- Lifts one corner of a 65 g toy quadcopter. It turns clockwise seen from above.
- Lift: 0.16 N at about 6,000 rpm in hover, and twice that at 8,500 rpm, for at most 4.1 mN m.
- Datum: the shoulder of the drive sleeve, on the rotor's axis.
- Above the shoulder stands a spigot, 3.5 mm round with flats 2.9 mm apart and 3.2 mm high. A 1.4 mm screw enters its top; the head is 2.7 mm across and 1.2 mm high.
- A motor tower beside the axis rises 2.6 mm above the datum and reaches 15.4 mm out.
- A guard's rim lies 58.7 mm from the axis. Its spokes rise to it under the blades; 52 mm from the axis their tops are 3.8 mm above the datum.
- A 7.8 mm cap closes the hub. Its four legs stand at 90 degrees and reach 5.4 mm down. Their barbs are at a radius of 2.95 mm and catch 4.7 mm below its rim. It may go in at any angle and must come out with a fingernail.
- It hits walls and fingers, and is a spare part.
- 200,000 a year.

Two blades of 52 mm radius stay 6.7 mm inside the guard's rim, and their tips pass about 3 mm over its spokes. They are widest, 14.8 mm in plan, at 17 mm from the axis, and narrow to the tip. Their lowest edge passes about 1.4 mm over the motor tower.

PP bends on a wall or a finger and springs back. At 8,500 rpm the tip moves at 46 m/s, and the pull at the root is about 900 × 46² / 2 = 1 MPa, so spinning does not load it much. The edges are 0.65 mm thick: blunt, and easy to fill.

The socket fits the spigot's flats, and the screw clamps a 1 mm floor onto its top. The stem ends 0.55 mm above the sleeve's shoulder, so that only this floor seats.

For the cap, the cup has two lugs, each 100 degrees wide. With legs every 90 degrees, each lug always catches one. Windows from below form the lugs' undersides without slides in the injection mould. Two notches in the rim take a fingernail.

The model, in CadQuery:

```python
"""Propeller A. The rotor's axis is z, and the shoulder of the drive sleeve lies at z = 15.1."""

import math
import cadquery as cq

DRAFT = 0.7
PLAY = 0.1
SLEEVE_TOP = 15.1
SPIGOT_D, SPIGOT_FLATS = 3.5, 2.9
PROP_R = 52
HUB_D, HUB_Z, HUB_TOP, STEM_D = 8.4, 19.3, 24.8, 5.4
HUB_FLOOR, HUB_CONE, CUP_D, MOUTH_H = 1, 1.8, 6.2, 0.4  # the cup for the spinner ends level with the hub, over a cone
LUG_R, LUG_ANGLE, NAIL_NOTCH = 2.75, 50, (3, 0.8)  # two lugs in the cup, and a notch over each for a fingernail
SPIGOT_TOP = HUB_Z - HUB_FLOOR
STEM_Z = SLEEVE_TOP + 0.55  # the screw clamps the hub's floor on the spigot, and the stem stays clear by the height of its gate's vestige
TIP_R = (4, 2)  # leading and trailing corner
BLADE_EDGE = 0.65  # blunt enough to fill
BLADE_ROWS = [  # radius, chord in plan, drop to the trailing edge, camber, thickness
    (1.5, 6.8, 4.1, 0.1, 1.3),
    (8, 11.2, 4.5, 0.4, 1.15),
    (12, 13.5, 4.7, 0.6, 1.05),
    (17, 14.8, 4.7, 0.7, 0.95),
    (28, 13.3, 4.1, 0.6, 0.9),
    (40, 11, 3.1, 0.5, 0.9),
    (53, 8.5, 2, 0.3, 0.85),
]
CATCH_H = 4.7
CATCH_ANGLE = 40
CLEAR_D = 1.6
HIGH = 20  # twice this is above the blades


def tan(degrees):
    return math.tan(math.radians(degrees))


def polar(radius, degrees):
    return radius * math.cos(math.radians(degrees)), radius * math.sin(math.radians(degrees))


def post(d, tip, root):
    """A round post or core pin of diameter d at height tip, thicker toward its root."""
    height = root - tip
    return cq.Workplane(obj=cq.Solid.makeCone(d / 2, d / 2 + height * tan(DRAFT), height, cq.Vector(0, 0, tip)))


def turned(*corners, arc=360):
    """A solid of revolution about z through (radius, height)."""
    return cq.Workplane("XZ").polyline(corners).close().revolve(arc, (0, 0, 0), (0, 1, 0))


def turn(body, degrees):
    return body.rotate((0, 0, 0), (0, 0, 1), degrees)


def blade_rows():
    """The blade's rows at even steps."""
    curves = [
        cq.Edge.makeSpline([cq.Vector(row[0], row[k], 0) for row in BLADE_ROWS], parameters=[row[0] for row in BLADE_ROWS])
        for k in range(1, 5)
    ]
    first, last, steps = BLADE_ROWS[0][0], BLADE_ROWS[-1][0], 14
    radii = [first + (last - first) * k / steps for k in range(steps + 1)]
    return [(r, *[c.positionAt(r, mode="parameter").y for c in curves]) for r in radii]


def camber_line(row, hand, lift=0, edge=0):
    """Leading edge, middle and trailing edge of a blade's section."""
    _, chord, drop, camber, _ = row
    lead = HUB_TOP - BLADE_EDGE
    return (-hand * chord / 2, lead + edge), (0, lead - drop / 2 + camber + lift), (hand * chord / 2, lead - drop + edge)


def blade(hand):
    sections = []
    for row in blade_rows():
        top, under = (camber_line(row, hand, s * row[4] / 2, s * BLADE_EDGE / 2) for s in (1, -1))
        sections.append(
            cq.Workplane("YZ", origin=(row[0], 0, 0))
            .moveTo(*top[0])
            .threePointArc(top[1], top[2])
            .lineTo(*under[2])
            .threePointArc(under[1], under[0])
            .close()
            .val()
        )
    # Round tip, trimmed from just outside the edges
    tip = BLADE_ROWS[-1][1] / 2
    lead, trail = (PROP_R, -hand * (tip - 0.6)), (PROP_R, hand * (tip - 0.2))
    plan = (
        cq.Workplane("XY")
        .polyline([(0, -hand * (tip + 20)), lead, trail, (0, hand * (tip + 20))])
        .close()
        .extrude(2 * HIGH)
        .edges(cq.selectors.NearestToPointSelector((*lead, HIGH)))
        .fillet(TIP_R[0])
        .edges(cq.selectors.NearestToPointSelector((*trail, HIGH)))
        .fillet(TIP_R[1])
    )
    return cq.Workplane(obj=cq.Solid.makeLoft(sections)).intersect(plan)


def spigot_socket(grow=0):
    r, y = SPIGOT_D / 2 + grow, SPIGOT_FLATS / 2 + grow
    x = math.sqrt(r**2 - y**2)
    return (
        cq.Workplane("XY", origin=(0, 0, SLEEVE_TOP))
        .moveTo(x, -y)
        .threePointArc((r, 0), (x, y))
        .lineTo(-x, y)
        .threePointArc((-r, 0), (-x, -y))
        .close()
        .extrude(SPIGOT_TOP - SLEEVE_TOP, taper=DRAFT)
    )


def hub_cup():
    """The cup for the spinner, between its two lugs."""
    inner, outer = LUG_R, HUB_D / 2
    lug = (
        cq.Workplane("XY", origin=(0, 0, HUB_Z))
        .moveTo(*polar(outer, -LUG_ANGLE))
        .threePointArc(polar(outer, 0), polar(outer, LUG_ANGLE))
        .lineTo(*polar(inner, LUG_ANGLE))
        .threePointArc(polar(inner, 0), polar(inner, -LUG_ANGLE))
        .close()
        .extrude(HUB_TOP + 1 - HUB_Z, taper=DRAFT)
    )
    mouth = turned(
        (0, HUB_TOP - 2 * MOUTH_H),
        (LUG_R - PLAY, HUB_TOP - 2 * MOUTH_H),
        (LUG_R + MOUTH_H + PLAY, HUB_TOP),
        (LUG_R + MOUTH_H + PLAY, HUB_TOP + 1),
        (0, HUB_TOP + 1),
    )
    return post(CUP_D, HUB_Z, HUB_TOP).cut(turn(lug, 90)).cut(turn(lug, 270)).union(mouth)


def hub_windows():
    """Two windows, open from below, whose sloping roofs are the undersides of the lugs."""
    catch, inner, outer = HUB_TOP - CATCH_H, LUG_R - 0.15, CUP_D / 2 + PLAY
    roof = [(r, catch + (LUG_R - r) * tan(CATCH_ANGLE)) for r in (outer, inner)]
    window = turned(
        (STEM_D / 2, HUB_Z - HUB_CONE),
        (outer + 0.04, HUB_Z - HUB_CONE),
        *roof,
        (inner, HUB_Z),
        arc=2 * LUG_ANGLE + 4,
    )
    return [turn(window, a - LUG_ANGLE - 2) for a in (90, 270)]


def nail_notches():
    """One cut across the cup's rim, over both lugs."""
    width, depth = NAIL_NOTCH
    tip, root = HUB_TOP - depth + 0.05, HUB_TOP + 1
    wide = width / 2 + (root - tip) * tan(DRAFT)
    return (
        cq.Workplane("XZ")
        .polyline([(-width / 2, tip), (width / 2, tip), (wide, root), (-wide, root)])
        .close()
        .extrude((HUB_D + 1) / 2, both=True)
    )


hand = 1

one = blade(hand)
part = (
    turned(
        (0, STEM_Z),
        (STEM_D / 2 - 0.1, STEM_Z),
        (STEM_D / 2 - 0.05, HUB_Z - HUB_CONE),
        (HUB_D / 2 - 0.15, HUB_Z),
        (HUB_D / 2, HUB_TOP),
        (0, HUB_TOP),
    )
    .edges("%CIRCLE")
    .edges(">>Z[-2]")
    .fillet(0.5)
)
part = part.union(one).union(turn(one, 180))

# Cup and nail notches for the spinner, keyed socket for the sleeve and screw hole
part = part.cut(hub_cup())
for window in hub_windows():
    part = part.cut(window)
part = part.cut(nail_notches())
part = part.cut(spigot_socket(PLAY / 2))
part = part.cut(post(CLEAR_D, SPIGOT_TOP, HUB_TOP))

result = part
```
